A launch stand holds a 0.88 kg drone nose up, outdoors, and this part joins the stand's upright pin to its four legs, all of them 4 mm round rods that stay in for good. Measured from the point where the legs' axes meet, the pin stands on the vertical axis with its lower end 19.5 mm down; the legs run out at 45, 135, 225 and 315 degrees, each 55 degrees from straight down, with their upper ends 9 mm and their feet 134 mm from that point. The drone's tail ends 12.5 mm above the point, the stand may be set down with its whole 9 N on one foot, and 150 are needed a year.

Five sockets at odd angles in one small piece suit printing, and ASA bears the sun.

The sockets are bored 4.2 mm, which leaves 0.1 mm all round for epoxy. Each leg goes in 30.5 mm. With 9 N on one foot, 7.4 N acts across the leg, and the socket's mouth carries 7.4 x 125 / 30.5 = 30 N. The tube round it has a 1.3 mm wall. The pin goes in 19 mm, in a thicker tube of 7.6 mm. The leg bores stop about 4 mm short of the pin's bore, so solid plastic stays between them.

A web 2.4 mm thick fills the space between each slanted tube and the flat underside. It stiffens the tube, and it carries the tube while it is printed on that underside. The top is cut flat 0.5 mm below the point where the axes meet, well clear of the tail.

The part in build123d (millimetres):

```python
"""Stand hub. Origin where the legs' axes meet."""

import math
from build123d import *

TIP_Z = 91
ARM_ANGLES = (45, 135, 225, 315)
EDGE = 0.3
ROD_D, LEG_L, LEG_SEAT, LEG_ANGLE, ROD_PLAY = 4, 125, 9, 55, 0.2
APEX_Z = (LEG_SEAT + LEG_L) * math.cos(math.radians(LEG_ANGLE)) + ROD_D / 2 * math.sin(math.radians(LEG_ANGLE))
HUB_Z, HUB_TOP_Z, HUB_TUBE_D, HUB_SOCKET_L, HUB_WEB_T, HUB_WEB_R = 53, 78, 6.8, 39.5, 2.4, 29.5
PIN_L = 50
PIN_IN = 18
UP = (Align.CENTER, Align.CENTER, Align.MIN)


def section(*points, plane=Plane.XZ):
    """A closed outline of straight lines."""
    with BuildSketch(plane) as sketch:
        with BuildLine():
            Polyline(*points, close=True)
        make_face()
    return sketch.sketch


def blind_bore(d, depth):
    """A hole along +Z with a lead-in at z = 0."""
    with BuildPart() as bore:
        revolve(section((0, 0), (d / 2 + EDGE, 0), (d / 2, EDGE), (d / 2, depth), (0, depth)), Axis.Z)
    return bore.part


def leg_place(angle):
    """Z runs down a leg from the point where the four meet."""
    return Rot(0, 0, angle) * Rot(0, 180 - LEG_ANGLE, 0)


bottom, top = HUB_Z - APEX_Z, HUB_TOP_Z - APEX_Z
legs = [leg_place(angle) for angle in ARM_ANGLES]
lean = math.radians(LEG_ANGLE)
web = section((0, bottom), (HUB_WEB_R, bottom), (HUB_SOCKET_L * math.sin(lean) - 0.5, 0.3 - HUB_SOCKET_L * math.cos(lean)), (0, 0))
with BuildPart() as hub:
    with Locations(*legs):
        with Locations((0, 0, 2)):
            Cylinder(HUB_TUBE_D / 2, HUB_SOCKET_L - 2, align=UP)
    for angle in ARM_ANGLES:
        extrude(web.rotate(Axis.Z, angle), HUB_WEB_T / 2, both=True)
    with Locations((0, 0, bottom)):
        Cylinder(HUB_TUBE_D / 2 + 0.4, top - bottom, align=UP)
    with Locations((0, 0, bottom)):
        Box(4 * HUB_SOCKET_L, 4 * HUB_SOCKET_L, top - bottom, align=UP, mode=Mode.INTERSECT)
    with Locations(*[leg * Pos(0, 0, HUB_SOCKET_L) * Rot(180, 0, 0) for leg in legs]):
        add(blind_bore(ROD_D + ROD_PLAY, HUB_SOCKET_L - LEG_SEAT), mode=Mode.SUBTRACT)
    with Locations(Pos(0, 0, top) * Rot(180, 0, 0)):
        add(blind_bore(ROD_D + ROD_PLAY, HUB_TOP_Z - (TIP_Z + PIN_IN - PIN_L)), mode=Mode.SUBTRACT)

result = hub.part
```
